A gripper turns its piston's push through a right angle with two cranks, one per finger; make one shape serve both. That makes 12,000 a year, at low cost.

The crank turns 11.7° each way on a fixed, greased 4 mm pin, which is the datum. Ahead of it, a finger has a 4.5 mm round socket whose mouth is at 12 mm and whose depth is 4.2. The finger slides sideways. On the way the crank passes a window, 11 x 6.5 mm. To the side, 13 mm away, a 3 mm pin in the piston rod moves 2.7 mm forward and back. The rod's end is 11 mm across, with a 4.2 mm slot that both cranks share, half each. The housing leaves 10.5 mm of thickness at the pivot. Each arm carries about 110 N.

Both arms are 13 mm, so force passes on 1:1. The shape runs in three directions and is needed 12,000 times, so I mould it in 420 stainless and harden it. Only the pivot hole, fork and tip are ground.

The front arm ends in a 4.46 mm ball, cut flat 1.7 mm past its centre. The arm tapers from 5.6 to 3.2 mm, which keeps bending near 90 MPa; at 6 mm out it is 110 x 7 / 8.65.

The other arm is thick for 6 mm, then thins to a 1.65 mm fork on one side of the middle plane. Turned over, a second crank passes it in the rod's slot. The fork's gap is 3.05 mm, and its tips are wedged to find the slot.

The hub is 7.4 mm long. The pin's 110 x √2 = 156 N then presses with 156 / (4 x 6.8) = 5.7 MPa, low enough to run without a bush.

The model, in CadQuery:

```python
"""Lever. About its pivot: ball arm along x, fork along -y. stock is left for grinding on the tip, in the pivot hole and in the fork."""

from math import radians, sqrt, tan
import cadquery as cq

EDGE = 0.3  # chamfers at the pivot hole and the fork's gap
LEAD_IN, LEAD_ANGLE = 0.8, 30  # length and angle of the wedges on the fork's tips
PIVOT_Y = 13
PIVOT_D = 4
RUN = 0.03
ARM_L, TIP_D, TIP_CROWN, NECK_D = 13, 4.46, 1.7, 3.2
HUB_D, HUB_R, LEVER_T, BOSS_D, BOSS_L, LEVER_DRAFT = 7.2, 0.4, 3.6, 6.2, 7.4, 1
ARM_ROOT_D, ARM_ROOT_X = 5.6, 1
FORK_W, FORK_L, FORK_FROM, FORK_R = 6.4, 15.2, 6, 1
FORK_GAP, FORK_PLAY, FORK_LIFT = 3.05, 0.2, 0.15  # clear of the rod pin, and of the other fork
LEAD_RISE = LEAD_IN * tan(radians(LEAD_ANGLE))

stock = 0

tip, neck = TIP_D / 2 + stock, NECK_D / 2
neck_x, crown_r = ARM_L - sqrt(tip ** 2 - neck ** 2), sqrt(tip ** 2 - TIP_CROWN ** 2)
hub = cq.Workplane("XY").cylinder(LEVER_T, HUB_D / 2).edges("%CIRCLE").fillet(HUB_R)

# Tapered arm with its ball tip
arm = (
    cq.Workplane("XY")
    .moveTo(ARM_ROOT_X, 0)
    .lineTo(ARM_ROOT_X, ARM_ROOT_D / 2)
    .lineTo(neck_x, neck)
    .threePointArc((ARM_L, tip), (ARM_L + TIP_CROWN, crown_r))
    .lineTo(ARM_L + TIP_CROWN, 0)
    .close()
    .revolve(360, (0, 0, 0), (1, 0, 0))
)

# The thick root of the inner arm, and a boss on each side of the hub
root = cq.Workplane("XY", origin=(0, -FORK_FROM / 2, 0)).box(FORK_W, FORK_FROM, LEVER_T)
boss = cq.Workplane("XY").circle(BOSS_D / 2).extrude(BOSS_L / 2, both=True, taper=LEVER_DRAFT)

# The fork is half as thick, and passes the other lever's in the rod's slot
half_w, half_gap = FORK_W / 2, FORK_GAP / 2 - stock
gap_y, edge = FORK_PLAY - PIVOT_Y, EDGE + stock
fork = (
    cq.Workplane("XY", origin=(0, 0, FORK_LIFT))
    .moveTo(-half_w, 0)
    .lineTo(-half_w, FORK_R - FORK_L)
    .tangentArcPoint((FORK_R - half_w, -FORK_L), relative=False)
    .lineTo(-half_gap - edge, -FORK_L)
    .lineTo(-half_gap, edge - FORK_L)
    .lineTo(-half_gap, gap_y)
    .threePointArc((0, gap_y + half_gap), (half_gap, gap_y))
    .lineTo(half_gap, edge - FORK_L)
    .lineTo(half_gap + edge, -FORK_L)
    .lineTo(half_w - FORK_R, -FORK_L)
    .tangentArcPoint((half_w, FORK_R - FORK_L), relative=False)
    .lineTo(half_w, 0)
    .close()
    .extrude(LEVER_T / 2 - FORK_LIFT)
)

lever = hub.union(arm).union(root).union(boss).union(fork)

# Its prongs are wedged on both faces, to find the slot and each other
for z, rise in ((FORK_LIFT, LEAD_RISE), (LEVER_T / 2, -LEAD_RISE)):
    wedge = (
        cq.Workplane("YZ")
        .polyline([(-FORK_L, z + rise), (-FORK_L, z - rise), (2 * LEAD_IN - FORK_L, z - rise)])
        .close()
        .extrude(FORK_W, both=True)
    )
    lever = lever.cut(wedge)

pivot_d = PIVOT_D + RUN - 2 * stock
result = (
    lever.faces(">Z")
    .workplane(origin=(0, 0, 0))
    .hole(pivot_d)
    .faces("<Z or >Z")
    .edges(cq.selectors.RadiusNthSelector(0))
    .chamfer((PIVOT_D + 2 * EDGE - pivot_d) / 2)
)
```
